Design the wall that closes the front of a mining loader's rear frame, just behind the steering hinge. It stands between two 30 mm side plates 860 mm apart, and between hinge plates at 681 and 1,604 mm above the floor. On the centreline a cardan joint with a 128 mm swing circle turns through it at height 825. Hoses and leads pass at heights from 1,060 to 1,490, up to 250 mm to each side, and fitters need to reach them. On its front face land a hose tray, 306 mm wide and from 915 to 965 high, and a service lug from 290 to 430 mm right of centre at height 800 to 830. A hose bracket, from 50 to 140 mm left of centre, is welded there too and reaches from the upper hinge plate down to 1,360. When the rear axle hits its rocking stop, the upper hinge is pushed sideways against the lower with 110 kN. 150 are needed a year.

A closed wall would be stiffest, but the shaft and hoses need two openings, so the piece becomes a frame. It is laser-cut from 20 mm S355 and welded in all round.

The upper opening is 720 × 540 mm with 90 mm corners, which leaves a 70 mm band on each side. Half the side force, 55 kN, bends each band over 180 mm from mid-height to where the corner begins: 9.9 kNm. The band alone couldn't bear that. Welded to the side plate, with some 200 mm of it acting as a flange, the section has 51 cm³ and sees 194 MPa.

The lower opening, 300 × 185 mm, clears the joint by 18 mm above and 38 below. Between the openings 82 mm of plate remains, and the hose tray lands there. The service lug falls on solid plate beside the shaft, and the hose bracket is welded to the 74 mm of plate above the upper opening.

The part in CadQuery (millimetres):

```python
"""Rear bulkhead, drawn lying flat about its middle plane: X runs to the right from the centreline, Y is the height above the floor."""

import cadquery as cq

TYRE_R = 825
AXLE_Z = TYRE_R
HINGE_LOW, HINGE_HIGH = 550, 1735
FORK_GAP = 132
FORK_L = 80
FORK_Y = (FORK_GAP + FORK_L) / 2
SIDE_T = 20
FRAME_IN = 430
PLATE_T = 50
SILL_Z = HINGE_LOW + FORK_Y + PLATE_T / 2
HEAD_Z = HINGE_HIGH - FORK_Y - PLATE_T / 2


def window(x, y, w, h, r):
    """The cutter for a rounded opening about (x, y)."""
    return cq.Workplane("XY", origin=(x, y, 0)).box(w, h, 2 * SIDE_T).edges("|Z").fillet(r)


result = (
    cq.Workplane("XY", origin=(0, (SILL_Z + HEAD_Z) / 2, 0))
    .box(2 * FRAME_IN, HEAD_Z - SILL_Z, SIDE_T)
    .cut(window(0, AXLE_Z - 10, 300, 185, 60))  # midship shaft
    .cut(window(0, 1260, 720, 540, 90))  # hoses
)
```
